The tube of a double-acting hydraulic cylinder that moves one tine of a grab. Lengths are from its closed end.
- Pressure 200 bar, on either side of a 55 mm piston. The piston occupies 33 to 69 mm at one end of its stroke and 187 to 223 mm at the other.
- Closed end: a cap, to be welded on for good, with a spigot 54.8 mm across and 6 mm long.
- Open end, at 274 mm: a gland that screws in M60 x 1.5 over 14 mm, seals on the 55 mm bore and reaches in to 223 mm. Its first 14 mm is only 46 mm across. It takes 47.5 kN when the piston lands on it.
- The piston's seal is 57.5 mm across when free and goes in from this end.
- Oil arrives 27 degrees to either side of the middle, one line for each end. Each line shares 60 l/min with four other cylinders, so its flow must be limited.
- The tube passes an opening 77 mm wide. 500 a year.

I start from drawn tube, in weldable steel of 355 MPa yield, and turn both ends. An outside of 70 mm leaves 3.5 mm on each side in the opening. The wall is 7.5 mm: hoop stress at the bore is 85 MPa, and about three times that at the edge of a small hole, still under yield.

The closed end is bevelled 7 mm deep, so the cap is welded through nearly the whole wall. The M60 thread's core of 58.4 mm lets the free seal pass, and a 5 mm cone then squeezes it into the bore. The relief groove behind the thread is the thinnest ring: 47.5 kN over 983 mm² is 48 MPa.

The oil holes are at 30 and 227 mm. In its stroke the piston never covers either, and the second opens beside the gland's narrow nose. At 2.5 mm they are the throttles as well. The bore is honed last, after anything has been welded to the outside. The piston's seal crosses the hole at 227 mm once, as it goes in, and a sharp edge at the bore could cut it: that edge is rounded by 0.3 mm after honing. The seal never reaches the hole at 30 mm, which stays plain.

CAD program (CadQuery, mm):

```python
"""Barrel."""

from math import cos, radians, sin
import cadquery as cq

EYE_FLAT = 25
BORE = 55
BARREL_D = 70
CAP_T = 15
VEE_DEPTH, VEE_L = 7, 4             # cap and barrel are both bevelled, and welded through the wall onto the cap's spigot
BARREL_AT, BARREL_L = EYE_FLAT + CAP_T, 274
GLAND_THREAD_D = 60
GLAND_PITCH = 1.5
BARREL_THREAD_L, BARREL_RELIEF_D, BARREL_RELIEF_L, BARREL_CONE_L = 17, 60.4, 4, 5
PORT_ANGLE = 27
THROTTLE_D = 2.5                    # both holes into the barrel: they share the oil among the tines and keep them from slamming
THROTTLE_EDGE_R = 0.3               # at the bore, after honing: the piston's seal crosses the rod side's hole as it goes in
CAP_PORT_AT, ROD_PORT_AT = 70, 267


def polar(radius, angle):
    return cq.Vector(radius * cos(radians(angle)), radius * sin(radians(angle)), 0)


def radial(angle, radius, z):
    """A plane on the side of an upright round, facing outward."""
    return cq.Plane(origin=polar(radius, angle) + cq.Vector(0, 0, z), xDir=(0, 0, 1), normal=polar(1, angle))


thread_at = BARREL_L - BARREL_THREAD_L
relief_at = thread_at - BARREL_RELIEF_L
barrel = (
    cq.Workplane("XZ")
    .polyline([
        (BORE / 2, 0), (BARREL_D / 2 - VEE_DEPTH, 0), (BARREL_D / 2, VEE_L), (BARREL_D / 2, BARREL_L), (GLAND_THREAD_D / 2, BARREL_L),
        (GLAND_THREAD_D / 2, thread_at), (BARREL_RELIEF_D / 2, thread_at), (BARREL_RELIEF_D / 2, relief_at),
        ((GLAND_THREAD_D - GLAND_PITCH) / 2, relief_at), (BORE / 2, relief_at - BARREL_CONE_L),
    ])
    .close()
    .revolve(360, (0, 0), (0, 1))
)
for angle, port_at in ((-PORT_ANGLE, CAP_PORT_AT), (PORT_ANGLE, ROD_PORT_AT)):
    throttle = cq.Workplane(radial(angle, 0, port_at - BARREL_AT)).circle(THROTTLE_D / 2).extrude(BARREL_D)
    barrel = barrel.cut(throttle)

mouth = polar(BORE / 2, PORT_ANGLE) + cq.Vector(0, 0, ROD_PORT_AT - BARREL_AT)
barrel = barrel.edges(cq.selectors.NearestToPointSelector(mouth.toTuple())).fillet(THROTTLE_EDGE_R)

result = barrel
```
